- Floor of an indoor carrier robot; 300 a year. Datum: robot's centre, y rearward, z from the floor, mm.
- Underneath, at z 70: castors centred at (±165, ±168), M6 on a 48 square; suspension blocks at (±134, −98), M5 at ±15.5 × ±12 and 4 mm dowels at ±15.5, which keep the wheels parallel; cover brackets, M4 at (±205, ±173 and ±187).
- On top: walls with outer faces at x ±102, M5 at (±87, ±50 and ±150); battery tray, M4 at (±45, −30 and 130); wheel covers, M4 at (±186, ±93); rubber stops, M6 at (±134, 56).
- Passing through: tyres, x 167–209, y ±75; arms and brakes, x 125–159, y −70 to 40; motor leads, from the arms inward to x 110, y 0 to 7, which dip into the opening as the wheel drops; a long 4 mm hexagon key at (±112, ±164).
- Front, y −209: sensor board, M3 at x ±50 and ±150, z 55; bumper strip 240 × 12.7 at z 40.
- Worst load: 155 N on one castor, whose wheel touches the floor 23 off its swivel, in any direction.

The castors stand well outside the walls, so the sheet must carry them in bending. One castor's 155 N acts up to 63 + 23 = 86 mm beyond the wall: 13.3 N m. On a strip about 120 mm wide and 3 mm thick that is 74 MPa, comfortable for 5052-H32. Laser and brake suit 300 a year.

Front and rear edges fold down to z 47 and stiffen the plate across. The front lip also carries the sensor board. Below it a tongue reaches down to z 33, so the bumper strip has metal behind its whole height.

Wheels and arms share one stepped opening on each side, which leaves a spine 216 mm wide between them.

The dowels decide whether the wheels run parallel. Each block's inner dowel enters a 4.02 mm hole. The outer one enters a 4.02 × 6 mm slot that points at it, so the distance between dowels may vary while the angle stays. Holes and slots are milled in one set-up after bending. Most other holes take pressed-in nuts.

The model, in CadQuery:

```python
"""Pan."""

import cadquery as cq

SIDES = (-1, 1)
CORNERS = [(a, b) for a in SIDES for b in SIDES]
CLEAR = {2.5: 2.9, 3: 3.4, 4: 4.5, 5: 5.5, 6: 6.6}
CLINCH = {4: (5.4, 7.9, 2), 5: (6.4, 8.7, 2), 6: (8.7, 11, 4)}  # shank, body, height
STANDOFF_D = {2.5: 4.2, 3: 4.2, 4: 7.1}
BASE = 450
SHELL_SCREW_Y = 180
PAN_Z, PAN_T, PAN_HALF, PAN_END, PAN_LIP_Z, PAN_LIP_HALF = 70, 3, 216, 209, 47, 180
PAN_TOP = PAN_Z + PAN_T
WHEEL_BAY_X, WHEEL_BAY_Y, ARM_BAY_X, ARM_BAY_Y = 157, 80, 108, (-73, 42)
TONGUE_HALF = 124
TONGUE_LOW = 33
WALL_SCREWS = [(a * 87, y) for a in SIDES for y in (-150, -50, 50, 150)]
PILLAR_D = 12
PILLARS = [(a * 112, b * 164) for a, b in CORNERS]  # pillars on the walls, whose screws the key turns from below
BRACKET_SCREW_X = 205
BRACKET_PITCH = 14
BATTERY_Y = 50
TRAY_STUDS = [(a * 45, BATTERY_Y + b * 80) for a, b in CORNERS]
CASTOR_AT = (165, 168)
CASTOR_HOLES = 48
CASTOR_BOLTS = [(a * CASTOR_AT[0] + c * CASTOR_HOLES / 2, b * CASTOR_AT[1] + d * CASTOR_HOLES / 2) for a, b in CORNERS for c, d in CORNERS]
RANGE_POST_Z = 55
RANGE_POSTS = (-150, -50, 50, 150)
TRACK = 376
AXLE_START = -63
ARM_T = 18
ARM_X = TRACK / 2 + AXLE_START + ARM_T / 2
PIVOT_Y = -98
CLEVIS_SCREW = (15.5, 12)
DOWEL_D = 4
DOWEL_SEAT, DOWEL_SLOT = DOWEL_D + 0.02, 6  # a clevis's dowels slip into the pan: the inner one into a hole, the outer one into a slot that points at it
BUFFER_Y = 56
WELL_X = 186
WELL_SCREW_Y = 93

BRACKET_SCREWS = [(a * BRACKET_SCREW_X, b * SHELL_SCREW_Y + c * BRACKET_PITCH / 2) for a, b in CORNERS for c in SIDES]
CLEVIS_SCREWS = [(a * ARM_X + c * CLEVIS_SCREW[0], PIVOT_Y + d * CLEVIS_SCREW[1]) for a in SIDES for c, d in CORNERS]
DOWELS = [(a * ARM_X + c * CLEVIS_SCREW[0], PIVOT_Y) for a, c in CORNERS]
INNER_DOWELS, OUTER_DOWELS = DOWELS[1:3], DOWELS[::3]
WELL_SCREWS = [(a * WELL_X, b * WELL_SCREW_Y) for a, b in CORNERS]


def bend_block(half, top, radius):
    """A block from the lips' low edge to top, its two long upper edges rounded."""
    return (
        cq.Workplane("XY", origin=(0, 0, PAN_LIP_Z))
        .rect(2 * PAN_LIP_HALF, 2 * half)
        .extrude(top - PAN_LIP_Z)
        .edges("|X and >Z")
        .fillet(radius)
    )


def wheel_bay():
    """The bay of the right wheel and arm."""
    bay = [(BASE, -WHEEL_BAY_Y), (WHEEL_BAY_X, -WHEEL_BAY_Y), (WHEEL_BAY_X, ARM_BAY_Y[0]), (ARM_BAY_X, ARM_BAY_Y[0]), (ARM_BAY_X, ARM_BAY_Y[1]), (WHEEL_BAY_X, ARM_BAY_Y[1]),
           (WHEEL_BAY_X, WHEEL_BAY_Y), (BASE, WHEEL_BAY_Y)]
    return (
        cq.Workplane("XY", origin=(0, 0, PAN_Z))
        .polyline(bay)
        .close()
        .extrude(PAN_T)
        .edges("|Z and <X")
        .fillet(8)
        .edges("|Z")
        .filter(lambda e: abs(e.Center().x - WHEEL_BAY_X) < 0.1 and e.Center().y < 0)
        .fillet(3)
        .edges("|Z")
        .filter(lambda e: abs(e.Center().x - WHEEL_BAY_X) < 0.1 and e.Center().y > 0)
        .fillet(4)
    )


def pan_sheet():
    lips = (
        bend_block(PAN_END, PAN_TOP, 2 * PAN_T)
        .cut(bend_block(PAN_END - PAN_T, PAN_Z, PAN_T))
        .edges("|Y and <Z")
        .fillet(4)
    )
    plate = (
        cq.Workplane("XY", origin=(0, 0, PAN_Z))
        .rect(2 * PAN_HALF, 2 * (PAN_END - 2 * PAN_T - 1))
        .extrude(PAN_T)
        .edges("|Z")
        .fillet(10)
    )
    tongue = (
        cq.Workplane("XY", origin=(0, -PAN_END, TONGUE_LOW))
        .box(2 * TONGUE_HALF, PAN_T, PAN_LIP_Z - TONGUE_LOW, centered=(True, False, False))
        .edges("|Y and <Z")
        .fillet(3)
    )
    bay = wheel_bay()  # bays of wheel and arm
    return (
        lips.union(plate)
        .union(tongue)
        .cut(bay)
        .cut(bay.mirror("YZ"))
        .copyWorkplane(cq.Workplane("XY", origin=(0, 0, PAN_TOP)))
        .pushPoints(CASTOR_BOLTS + [(a * ARM_X, BUFFER_Y) for a in SIDES])
        .hole(CLINCH[6][0], PAN_T)
        .pushPoints(BRACKET_SCREWS + WELL_SCREWS)
        .hole(CLINCH[4][0], PAN_T)
        .pushPoints(CLEVIS_SCREWS)
        .hole(CLINCH[5][0], PAN_T)
        .pushPoints(WALL_SCREWS)
        .hole(CLEAR[5], PAN_T)
        .pushPoints(TRAY_STUDS)
        .hole(CLEAR[4], PAN_T)
        .pushPoints(PILLARS)  # a long key undoes four screws, and deck, lid and rack lift off as one
        .hole(PILLAR_D, PAN_T)
        .copyWorkplane(cq.Workplane("XZ", origin=(0, -PAN_END, 0)))
        .pushPoints([(x, RANGE_POST_Z) for x in RANGE_POSTS])
        .hole(STANDOFF_D[3], PAN_T)
    )


pan = (
    pan_sheet()
    .copyWorkplane(cq.Workplane("XY", origin=(0, 0, PAN_TOP)))
    .pushPoints(INNER_DOWELS)  # they set the wheels parallel
    .hole(DOWEL_SEAT, PAN_T)
    .pushPoints(OUTER_DOWELS)
    .slot2D(DOWEL_SLOT, DOWEL_SEAT)
    .cutBlind(-PAN_T)
)

result = pan
```
